Job: hold a mower's blade motor and let it move straight up and down. Heights count from the blades' plane, distances from the motor's axis.

The motor is 52 across and 52 long, its face at 33 mm, with a 24 mm spigot 2.5 deep below it and six M4 threads on a 38 mm circle. A blade guard uses four of them. A rubber seal needs a flat foot at 30 mm, from 49 to 60 across. An O-ring 52 x 2 round the motor's foot seals it in its holder, so that no water rises past it into the chassis. Left and right, fixed acetal grooves 12.25 wide have their floors 36 mm out and mouths 31.5 out. They span 83.5 to 176 mm at the lowest cut and 31.5 to 124 when a hump lifts the motor as far as it goes. The hump lifts by the guard's edge, 110 mm from the axis. The grooves are greased. A height cam lifts from below, 41 mm behind the axis, at 112 mm. The chassis hole is 66 across, with a notch on each side through which the grooves reach down. Two leads leave forward over the motor.

A stump can push the guard with 116 N at blade height. Damp air, warm motor, 40,000 a year.

The guides decide the height of this part. Two rails run up to 160 mm, well above the cup's rim at 131, so 76 mm of them stay in the grooves at the lowest cut. There a 116 N push at the blades gives 116 × 160 / 76 = 244 N at the grooves' lower ends, shared by two rails. The cam's lift, 41 mm off the axis, would jam only above a friction of 0.93. A hump's lift, 110 mm off, is the harder case: it jams above 76 / (2 × 110) = 0.35. Greased nylon on acetal, at about 0.1, stays well below that; the grooves must not run dry.

Glass-filled nylon stands the motor's heat and slides well on acetal. It swells with damp, so each rail is 12 wide and ends 0.5 mm short of its groove's floor.

The cup is 62 mm across with 2.5 walls and a 3 mm floor with holes for spigot and screws. A 4 mm wide nose with a round underside rests on the cam, and a notch in the rim lets the leads out. A slide on each side forms a rail, so the rails have no draft along their length.

The part in CadQuery (millimetres):

```python
"""Motor cup."""

import math
import cadquery as cq

WALL = 2.5                       # mouldings
SHUT_OFF = 4                     # the lean of edges at which one half of a mould shuts on the other
COVE, RIB_COVE = 1.2, 0.8        # inside corners between walls, and at the roots of ribs
M4_CLEAR = 4.5
DISC_X = -152
CUP_Z, CUP_TOP, CUP_R = 30, 131, 31
CUP_NOTCH = (16, 30)             # lets the leads out: width, depth
RAIL_WIDTH = 12
RAIL_TIP = 35.5
RAIL_TOP = 160
CUTTER_CIRCLE = 19
FOLLOWER_Z, FOLLOWER_R = 112, 2
CAM_X = -213
CAM_R = 22


def slope(degrees):
    return math.tan(math.radians(degrees))


def pad(width, z0, z1, radius, y0, y1, draft):
    """A drafted block with round corners: the outline lies at y0 and narrows toward y1."""
    inset, height = abs(y1 - y0) * slope(draft), z1 - z0
    base = cq.Sketch().rect(width, height).vertices().fillet(radius)
    end = cq.Sketch().rect(width - 2 * inset, height - 2 * inset).vertices().fillet(radius - inset)
    return (
        cq.Workplane("XZ", origin=(0, y0, (z0 + z1) / 2))
        .placeSketch(base, end.moved(cq.Location(cq.Vector(0, 0, y0 - y1))))
        .loft(ruled=True)
    )


def peg(d, z0, z1, draft=1.0):
    """A drafted round boss or core pin: d across at z0, narrowing toward z1."""
    height = abs(z1 - z0)
    return cq.Workplane(obj=cq.Solid.makeCone(
        d / 2, d / 2 - height * slope(draft), height, cq.Vector(0, 0, z0), cq.Vector(0, 0, z1 - z0)
    ))


def rail():
    """The rail on the cup's right flank, with its flute."""
    foot = CUP_Z + 1.5
    bar = pad(RAIL_WIDTH, foot, RAIL_TOP, 3, 4 - CUP_R, -RAIL_TIP, 0.5).faces("<Y").edges().fillet(RIB_COVE)
    flute = (
        pad(RAIL_WIDTH - 2 * WALL, foot + WALL, RAIL_TOP - WALL, 1.5, -RAIL_TIP - 1, -CUP_R - 0.3, 1)
        .faces(">Y").edges().fillet(COVE)
    )
    back = cq.Plane(origin=(0, WALL - CUP_R - 0.3, CUP_TOP), xDir=(1, 0, 0), normal=(0, -1, -slope(0.6)))
    return bar.cut(flute).cut(cq.Workplane(back).rect(40, 300).extrude(-10))


def cup_notch():
    width, depth = CUP_NOTCH
    inset = depth * slope(SHUT_OFF)
    return (
        cq.Workplane("XY", origin=(CUP_R - 3, 0, CUP_TOP))
        .rect(16, width)
        .workplane(offset=-depth)
        .rect(16 - 2 * inset, width - 2 * inset)
        .loft(ruled=True)
    )


def make_motor_cup():
    reach = DISC_X - CAM_X - CAM_R + 3.5
    right = rail()
    cup = peg(2 * CUP_R, CUP_TOP, CUP_Z, 0.5).union(right).union(right.mirror("XZ"))

    # the roots of the rails
    cup = cup.edges().filter(
        lambda e: CUP_R - 2 < abs(e.Center().y) < CUP_R and CUP_Z + 1 < e.Center().z < CUP_TOP - 1
    ).fillet(RIB_COVE)

    # rests on the cam
    nose = (
        cq.Sketch()
        .polygon([
            (-FOLLOWER_R, FOLLOWER_Z),
            (FOLLOWER_R, FOLLOWER_Z),
            (FOLLOWER_R + 0.2, CUP_TOP),
            (-FOLLOWER_R - 0.2, CUP_TOP),
            (-FOLLOWER_R, FOLLOWER_Z),
        ])
        .vertices("<Y")
        .fillet(FOLLOWER_R - 0.05)
    )
    cup = cup.union(cq.Workplane("YZ", origin=(2 - CUP_R, 0, 0)).placeSketch(nose).extrude(CUP_R - 2 - reach))

    # the motor's O-ring lies in the corner of the floor
    cavity = peg(2 * (CUP_R - WALL), CUP_TOP, CUP_Z + 3, 0.5).faces("<Z").edges().fillet(RIB_COVE)
    bore = cq.Workplane("XY", origin=(0, 0, CUP_Z)).circle(24.1 / 2).extrude(4)
    cup = cup.cut(cavity).cut(bore).cut(cup_notch())

    # the motor's six holes
    screws = cq.Workplane("XY").polarArray(CUTTER_CIRCLE, 0, 360, 6).circle(M4_CLEAR / 2).extrude(40)
    return cup.cut(screws)


result = make_motor_cup()
```
